- Closes the granule hopper of a drone against rain and rotor wash. The crew opens it at every filling, with gloves and without tools.
- Datum: centre of the hopper's mouth, at its flat rim.
- Hopper: polyethylene, 3 mm thick. The mouth is 186 × 172 mm with 15 mm corner radii, cut accurately. The neck round it is 226 × 212 mm with 24 mm corners, and varies as moulded.
- Seal: a foam ring stuck to this part, lying 4 to 9 mm outside the mouth's edge. Pressed from 4 to 2.6 mm, it pushes back with 15 N.
- Room: 130 mm from the datum to each side, and 70 mm above the rim.
- Sunlight, fertiliser dust, washing.
- 2,000 a year. Nothing may come loose and fall into the granules.

The mouth is accurate and the neck isn't, so the lid takes its place from the mouth. A skirt enters it with 0.4 mm of play. The corner ears outside give a grip; they clear the neck by 2 mm.

Latches would add loose parts. Instead, each side of the skirt has a spring, freed by a slot above it: 84 mm long, 2.4 mm thick on average, since the skirt is drafted, and held at both ends. A barb in its middle reaches 1.6 mm under the rim. Pressing it aside strains the plastic by 12 × 2.4 × 1.6 / 84² = 0.65%. Each 45° barb should let go at about 20 N, above the seal's 15 N; that is to be tested. The slots are 1.6 mm high and end in full rounds of 0.8 mm radius, just beyond the springs' 84 mm. With square ends, just where the springs bend most, they could crack there in time, and a broken spring would fall into the granules.

The plate is 2.5 mm thick and ribbed underneath, and measures 235 × 221 mm over the ears. I mould it in ASA, which stands sunlight and comes out in its colour. Four slides free the springs and form the barbs.

The part in build123d (millimetres):

```python
"""Lid. Origin on its underside, 2.6 mm above the datum on the hopper's rim. Ears wrap the neck's corners, clear of them; a skirt locates it in the routed mouth, and a spring in each side of the skirt catches under the rim."""

import math
from collections import namedtuple
from build123d import *

DRAFT = 1
PIN_DRAFT = 0.6
INSIDE_R = 0.8
CORNERS = [(1, -1), (-1, -1), (1, 1), (-1, 1)]
WALL = 2.5
HOPPER_WALL = 3
NECK, NECK_R, MOUTH = (226, 212), 24, (186, 172)
LID_T = 2.5
LID_SEAL = 2.6
LID_EAR = 36
LID_SKIRT = 7
LID_ROOM = 2
LID_SPRING, LID_SPRING_Z, LID_PLAY = (84, 2.6), (-14, -4.2), 0.4  # span of a spring, the skirt's thickness at the plate (draft leaves the spring 2.4 on average), the spring's edges, and the skirt's play in the routed mouth
LID_BARB, LID_BARB_W = 1.6, 12  # on a 45 degree ramp: about 14 N press it aside, with a strain of 0.65%, and 20 N lift it free
X, Y, Z = Vector(1, 0, 0), Vector(0, 1, 0), Vector(0, 0, 1)
CUT = Mode.SUBTRACT
PITCH = {3: 0.5, 4: 0.7, 5: 0.8, 6: 1, 8: 1.25, 12: 1.75}
Hole = namedtuple("Hole", "at way d depth kind", defaults=["drill"])  # kind: drill, through, flat, ream, ream blind, tap, tap through


def tan(a):
    return math.tan(math.radians(a))


def grown(points, grow):
    """A polygon's corners, and the radii that some of them have, with every side moved outward by so much."""
    c = [Vector(*p[:2]) for p in points]
    sides = list(zip(c, c[1:] + c[:1]))
    ways, out = [(b - a).normalized() for a, b in sides], grow * math.copysign(1, sum(a.cross(b).Z for a, b in sides))
    return [(*tuple(at + (a + b).cross(Z) * (out / (1 + a.dot(b))))[:2], *[r + out * math.copysign(1, a.cross(b).Z) for r in p[2:]]) for p, at, a, b in zip(points, c, ways[-1:] + ways, ways)]


def outline(points, r=0, grow=0):
    """A polygon, grown by so much; a third number rounds that corner, r rounds all."""
    points = grown(points, grow) if grow else points
    with BuildSketch() as s:
        Polygon(*[p[:2] for p in points], align=None)
        for p in points:
            if len(p) > 2:
                fillet(s.vertices().sort_by_distance((*p[:2], 0))[0], p[2])
        if r:
            fillet(s.vertices(), r)
    return s.sketch


def slab(points, low, high, plane=Plane.XY, mode=Mode.ADD, r=0, grow=0):
    return extrude(plane.offset(low) * outline(points, r, grow), high - low, dir=plane.z_dir, mode=mode)


def square(xs, ys):
    return [(xs[0], ys[0]), (xs[1], ys[0]), (xs[1], ys[1]), (xs[0], ys[1])]


def block(xs, ys, zs, mode=Mode.ADD, r=0):
    return slab(square(xs, ys), *zs, mode=mode, r=r)


def drafted(points, start, end, plane=Plane.XY, mode=Mode.ADD, r=0, grow=0, angle=DRAFT):
    """A slab that has this outline at its start, and narrows toward its end; with a negative angle it widens."""
    less = abs(end - start) * tan(angle)
    return loft([plane.offset(start) * outline(points, r, grow), plane.offset(end) * outline(points, r and r - less, grow - less)], ruled=True, mode=mode)


def drill(holes):
    """Cuts holes; threads are plain, the drill runs out under blind threads and fits, and reamed mouths are chamfered."""
    tools = []
    for h in holes:
        r, plane = h.d / 2, Plane(h.at, z_dir=h.way)
        mouth = [(r + 0.3, 0), (r, 0.3)] if h.kind.startswith("ream") else [(r, 0)]
        end = [(r - PITCH[h.d] / 2, h.depth + k * PITCH[h.d]) for k in (0, 3)] if h.kind == "tap" else [(r, h.depth + 2)] * (h.kind == "ream blind")
        profile = [(0, 0), *mouth, (r, h.depth), *end, (0, end[-1][1] if end else h.depth)]
        tools.append(Solid.revolve(Face(Wire.make_polygon([on(plane, a, 0, b) for a, b in profile])), 360, Axis(h.at, h.way)))
    add(tools, mode=CUT)


def on(plane, x, y, z):
    return plane.from_local_coords((x, y, z))


def lid_sides():
    """The mouth's four edges: X runs along each, and Z points out of the mouth."""
    return [Plane(way * half, x_dir=Z.cross(way), z_dir=way) for axis, half in ((X, MOUTH[0] / 2), (Y, MOUTH[1] / 2)) for way in (axis, -axis)]


def lid_slot(side, reach):
    """Frees a spring from the skirt above it; its round ends, against cracks, lie beyond the spring's span"""
    (span, t), high = LID_SPRING, LID_SPRING_Z[1]
    with BuildSketch() as s, Locations((0, (high - LID_SEAL) / 2)):
        SlotCenterToCenter(span, -LID_SEAL - high)
    with BuildPart() as p:
        extrude(side.offset(-LID_PLAY - t - 0.5) * s.sketch, reach + LID_PLAY + t + 0.5, dir=side.z_dir)
    return p.part


w, d, catch = NECK[0] / 2 + LID_ROOM, NECK[1] / 2 + LID_ROOM, -LID_SEAL - HOPPER_WALL
t, low, face, ear = LID_SPRING[1], LID_SPRING_Z[0], -LID_PLAY, (w + WALL - LID_EAR, d + WALL - LID_EAR)
neck, mouth = square((-w, w), (-d, d)), square((-MOUTH[0] / 2, MOUTH[0] / 2), (-MOUTH[1] / 2, MOUTH[1] / 2))
barb = [(catch - face + 0.5, face - 0.5), (low + 0.5, face - 0.5), (catch - LID_BARB - 0.6, LID_BARB), (catch - LID_BARB, LID_BARB)]
with BuildPart() as p:
    drafted(neck, 0, -LID_SKIRT, r=NECK_R + LID_ROOM + WALL, grow=WALL)
    drafted(neck, 0, -LID_SKIRT, mode=CUT, r=NECK_R + LID_ROOM, angle=-DRAFT)
    drafted(square((-ear[0], ear[0]), (-200, 200)), 0, -LID_SKIRT, mode=CUT, angle=-DRAFT)
    drafted(square((-200, 200), (-ear[1], ear[1])), 0, -LID_SKIRT, mode=CUT, angle=-DRAFT)
    slab(neck, 0, LID_T, r=NECK_R + LID_ROOM + WALL, grow=WALL)
    for s in (1, -1):
        block((-ear[0], ear[0]), (s * (NECK[1] / 2 + 1), s * 200), (0, LID_T), CUT)
        block((s * (NECK[0] / 2 + 1), s * 200), (-ear[1], ear[1]), (0, LID_T), CUT)
    drill([Hole((a * (w - 11), b * (d - 11), LID_T), -Z, 2.5, 1.2) for a, b in CORNERS])
    with BuildPart():  # the skirt
        drafted(mouth, 0, low, r=15, grow=face, angle=PIN_DRAFT)
        drafted(mouth, 0, low, mode=CUT, r=15 - t, grow=face - t, angle=-PIN_DRAFT)
    for side in lid_sides():  # a barb, and over it the land that the lid is shut on
        across = Plane(side.origin, x_dir=Z, z_dir=side.x_dir)
        slab(barb, -LID_BARB_W / 2, LID_BARB_W / 2, across)
        slab(square((-LID_SEAL, 0), (face - 0.5, LID_BARB + 0.6)), -LID_BARB_W / 2, LID_BARB_W / 2, across)
        add(lid_slot(side, face), mode=CUT)
    for k in (-50, 50):  # ribs
        block((k - 0.8, k + 0.8), (2 - MOUTH[1] / 2, MOUTH[1] / 2 - 2), (-3, 0))
        block((2 - MOUTH[0] / 2, MOUTH[0] / 2 - 2), (k - 0.8, k + 0.8), (-3, 0))
    fillet([e for e in p.edges().filter_by_position(Axis.Z, 0, 0) if abs(e.center().X) < MOUTH[0] / 2 - t and abs(e.center().Y) < MOUTH[1] / 2 - t], INSIDE_R)

result = p.part
```
